A stop is wanted for the spring in a breaker pole's fill valve. The valve body is brass, with an 8 mm bore open at its inner end face, which is the datum. The spring's lower end rests on the poppet 19 mm below that face. Its upper end must be held so that the spring is 14 mm long with the valve shut. The spring is 6.5 mm outside, of 0.8 mm wire.

All gas, both when evacuating and when filling, goes through this stop. The poppet's disc, 7 mm across in the same 8 mm bore, should remain the narrower passage.

With the poppet lifted the spring pushes with 18 N. Filling gas at 2.8 bar can add 0.28 × 50 mm² = 14 N in the same direction, into the pole. The pole is sealed for life, so the stop can never be tightened or replaced, and a loose one would leave the poppet without its spring. 3,000 a year.

The stop has to set a length, pass gas and never come loose. A headed bush pressed into the bore does all three, with no thread to slacken.

The shank is 5 mm long, and the 9.5 mm head lands on the body's end face. The spring's length is then 19 − 5 = 14 mm, whatever force the press uses.

The shank is 8.04 mm across, 0.04 mm over the bore. It grips over 118 mm² against a push of 18 + 14 = 32 N, which is small for a press fit. A 0.3 mm chamfer starts it straight.

The 4.5 mm hole passes 15.9 mm², more than the 11.8 mm² round the poppet's disc. It is also smaller than the spring's 4.9 mm inside, so the end coil rests on a full ring of metal.

I turn it from brass C360, the same metal as the body, so the fit does not change with temperature.

The model, in build123d:

```python
"""Valve plug."""

from build123d import *

POCKET_D = 8
PLUG_L, PLUG_BORE, PLUG_HEAD_D, PLUG_HEAD, PLUG_PRESS = 5, 4.5, 9.5, 2.3, 0.04
ON_BASE = (Align.CENTER, Align.CENTER, Align.MIN)
HANGING = (Align.CENTER, Align.CENTER, Align.MAX)

with BuildPart() as plug:
    Cylinder(PLUG_HEAD_D / 2, PLUG_HEAD, align=ON_BASE)
    Cylinder((POCKET_D + PLUG_PRESS) / 2, PLUG_L, align=HANGING)
    chamfer(plug.edges().sort_by(Axis.Z)[0], 0.3)
    Hole(PLUG_BORE / 2)

result = plug.part
```
